The first gear on a small brushed motor, driving a reduction train in a servo.

- Heights from the motor's front face, mm.
- Motor shaft: 2.0 across, ends at 8.5. A straight knurl, 2.02 across, runs from 4.8 to 8.0.
- Mating wheel: 53 teeth, module 0.3, 20°, shift −0.4, root 14.91 across, from 6.3 to 7.8. Its axis is 9.6 away.
- The motor's front boss stands 1.6 high.
- 64 mN·m at stall, 18,000 rpm free, reversing all the time, in grease.
- It must stay on the shaft for the servo's life without a key or a flat.
- 20,000 a year.

Centres of 9.6 at module 0.3 leave 2 × 9.6 / 0.3 − 53 = 11 teeth. At 20° so few teeth would be undercut without a shift of about 0.35; +0.4 clears that and matches the wheel's −0.4. The tips are 4.14 across and clear the wheel's roots by 0.075 mm.

The bore is 2.0 and leaves just 0.4 mm under the tooth roots. Hardening so thin a ring afterwards could distort it. The pinion is therefore turned and reamed from heat-treated 42CrMo4 bar in one set-up, then hobbed on its bore, so that teeth and bore run true at 18,000 rpm.

The mesh needs only 1.5 mm of face. The pinion is 4 mm long so that it covers the whole 3.2 mm knurl. There, 64 mN·m at a radius of 1 mm is 64 N over 20 mm², about 3 MPa of shear, which a press fit holds.

CAD program (build123d, mm):

```python
"""Motor pinion. Its lower end is at z = 0, which sits 4.4 above the motor's front face."""

from collections import namedtuple
from math import acos, cos, degrees, pi, radians, sin, tan
from build123d import *

Gear = namedtuple("Gear", "module teeth shift thinning angle", defaults=(20,))
MOTOR_SHIFT = 0.4
MOTOR_PINION = Gear(0.3, 11, MOTOR_SHIFT, 0.02)
MOTOR_PINION_L = 4
MOTOR_SHAFT_D = 2


def pitch_d(gear):
    return gear.module * gear.teeth


def tip_d(gear):
    return gear.module * (gear.teeth + 2 + 2 * gear.shift)


def root_d(gear):
    return gear.module * (gear.teeth - 2.5 + 2 * gear.shift)


def polar(r, angle, about=(0, 0)):
    return about[0] + r * cos(radians(angle)), about[1] + r * sin(radians(angle))


def level(z):
    return Plane.XY.offset(z)


def discs(places, d, z=0):
    with BuildSketch(level(z)) as plan:
        with Locations(*places):
            Circle(d / 2)
    return plan.sketch


def half_tooth(gear, d):
    """Half the angle that an involute tooth takes up at diameter d."""
    angle, base = radians(gear.angle), pitch_d(gear) * cos(radians(gear.angle))
    thickness = gear.module * (pi / 2 + 2 * gear.shift * tan(angle)) - gear.thinning
    at_d = acos(min(base / d, 1))
    return degrees(thickness / pitch_d(gear) + tan(angle) - angle - tan(at_d) + at_d)


def teeth(gear, z=0, tip=None):
    """A gear's outline, with a tooth on +x; tip turns the teeth down."""
    tip, root = tip or tip_d(gear), root_d(gear)
    foot = max(root, pitch_d(gear) * cos(radians(gear.angle)))
    foot = root if foot - root < 0.1 else foot
    step = 360 / gear.teeth
    rising, falling = ([polar(d / 2, side * half_tooth(gear, d)) for d in (foot, (2 * foot + tip) / 3, tip)] for side in (-1, 1))
    gap = [polar(root / 2, a) for a in (half_tooth(gear, foot), step / 2, step - half_tooth(gear, foot))]
    with BuildSketch(level(z)) as plan:
        with BuildLine(mode=Mode.PRIVATE) as pitch:
            ThreePointArc(*rising)
            ThreePointArc(rising[-1], (tip / 2, 0), falling[-1])
            ThreePointArc(*falling)
            ThreePointArc(*gap)
            if foot > root:
                Line(falling[0], gap[0])
                Line(gap[-1], polar(foot / 2, step - half_tooth(gear, foot)))
        make_face([Rot(0, 0, k * step) * edge for k in range(gear.teeth) for edge in pitch.edges()])
    return plan.sketch


with BuildPart() as pinion:
    extrude(teeth(MOTOR_PINION), MOTOR_PINION_L)
    extrude(discs([(0, 0)], MOTOR_SHAFT_D), MOTOR_PINION_L, mode=Mode.SUBTRACT)

result = pinion.part
```
